- A bell crank that carries one rear corner of a mower's cutting deck and is turned by a tie rod.
- Datum: its pivot; y rearward, z up, at mid-travel.
- Pivot: a bearing tube 28 mm outside, fixed in the crank.
- Tie rod: M10 bolt at y 24, z 72. The rod runs along y, its middle 12.2 mm to one side of the plate's middle.
- Deck: 10 mm pin at y 130.4, z -34.9, in a bronze bush 16 mm outside.
- It swings 30° each way.
- Worst load: the deck snags at this corner, and this crank alone holds the lift's full 264 N m.
- Grass, dust and rain.
- Quantity: 600 a year.

All three holes lie in one plane, so the crank is a flat plate: 6.35 mm S355, laser-cut. The bush seat is reamed to 16 mm after the bearing tube is welded in, because welding heat would move a finished bore.

The outline is two tapered arms. They start from a 23 mm radius at the pivot and end in 17 mm radii, which leaves 9 mm of steel round the bush. A 10 mm fillet eases the inner corner between them.

For bending in the plate's own plane, the weakest section runs through the 28.3 mm pivot hole. Its modulus is 1,718 mm³ without help from the tube, so 264 N m gives 154 MPa against a yield of 355.

The tie arm is worse off, because the rod pulls 12.2 mm to one side. At the bottom of the swing the lift gives 224 N m and the tie bolt stands only 50 mm above the pivot, so the rod carries 4.45 kN and its offset makes 54 N m. Of this, 40 N m bends the arm flatwise: 147 MPa where it is 41 mm wide. With the bending in the plate's plane, the pull and the twist, the stress near the arm's edge comes to about 245 MPa. S235 would be about 4% short, so the plate is S355, whose yield lies 45% above that stress at the same thickness.

The part in OpenSCAD (millimetres):

```openscad
// Rear crank.

$fn = 96;

THICK = 6.35;  // S355 plate: the tie rod's offset pull is too much for S235
BUSH_D = 16;  // ISO 2795 flanged bush: outside
PIN = 10;
PIN_PLAY = 0.3;
CRANK_ARM = 135;
CRANK_DROOP = 15;
TIE_AT = [24, 72];
BOSS_D = 28;
LEVER_R = 21;
EYE_R = 17;
INNER_R = 10;
ARM_AT = [CRANK_ARM * cos(CRANK_DROOP), -CRANK_ARM * sin(CRANK_DROOP)];
eps = 0.01;


// Two round ends joined by their tangents.
module link(a, ra, b, rb) {
    hull() {
        translate(a) circle(ra);
        translate(b) circle(rb);
    }
}


// Drills through the plate.
module hole(at, d) {
    translate(at) cylinder(d = d, h = THICK + 2 * eps, center = true);
}


module bell_crank() {
    rotate([90, 0, 90])
    difference() {
        linear_extrude(THICK, center = true)
            // Rounds the inner corner between the two arms
            offset(r = -INNER_R) offset(delta = INNER_R)
                for (end = [TIE_AT, ARM_AT])
                    link([0, 0], LEVER_R + 2, end, EYE_R);
        hole([0, 0], BOSS_D + PIN_PLAY);
        hole(TIE_AT, PIN + PIN_PLAY);
        hole(ARM_AT, BUSH_D);
    }
}


bell_crank();
```
